Needed: a cover for the pinion well on top of an indexer's cast body, 1,000 a year. It closes the well against coolant and chips, holds the pinion's upper end, and takes the oil nipple. It need not come off in normal service.

Depths are measured down from the flat seat on the body:

- seat 29 mm across; well below it 22 mm across;
- pinion stub, 7.96 mm, ends 5.9 deep;
- pinion teeth, 20 mm across, begin 9.4 deep;
- the stub has a 3 mm oil hole through its centre, which must be fed.

The nipple has an M6 × 1 thread 5 mm long. If the lever is forced, the stub pushes sideways with about 700 N. The gun's nozzle is pressed on by hand.

Since the cap stays in place, it is pressed in and needs no screws. Its spigot is 22.04 mm, 0.04 over the well, with a taper at the end to start it. The 28 mm flange, 4 mm thick, lands on the seat and sets the depth.

The spigot is 9 mm long and stops 0.4 above the teeth. Its end is bored 8 mm across and 3.5 deep as the pinion's upper bearing. The bore's ceiling is 0.4 above the stub, so oil spreads there and enters the stub's hole. At 700 N the 3.1 mm of bearing in contact sees 700 / (3.1 × 8) = 28 MPa, and only when the lever is forced.

Above the bearing, 9.5 mm of metal is left for the M6 thread, on the same centre line. Everything is round and coaxial, so it is a plain turned part in free-cutting steel, blackened.

The part in OpenSCAD (millimetres):

```openscad
// Pinion cap.

$fn = 96;

TIGHT = 0.02;
STUB_D = 8;
STUB_UP = 3.5;
WELL_D = 22;
CAP_D = 28;
CAP_T = 4;
CAP_SPIGOT = 9;
NIPPLE_THREAD = 6;

// The half section of a turned piece, from [diameter, station] corners.
module section(corners) {
    polygon([for (c = corners) [c[0] / 2, c[1]]]);
}

spigot = WELL_D + 2 * TIGHT;
ceiling = STUB_UP - CAP_SPIGOT;

module cap() {
    rotate_extrude()
        section([
            [NIPPLE_THREAD, CAP_T],
            [CAP_D - 2, CAP_T],
            [CAP_D, CAP_T - 1],
            [CAP_D, 0],
            [spigot, 0],
            [spigot, 1 - CAP_SPIGOT],
            [spigot - 0.8, -CAP_SPIGOT],
            [STUB_D, -CAP_SPIGOT],
            [STUB_D, ceiling],
            [NIPPLE_THREAD, ceiling]
        ]);
}

cap();
```
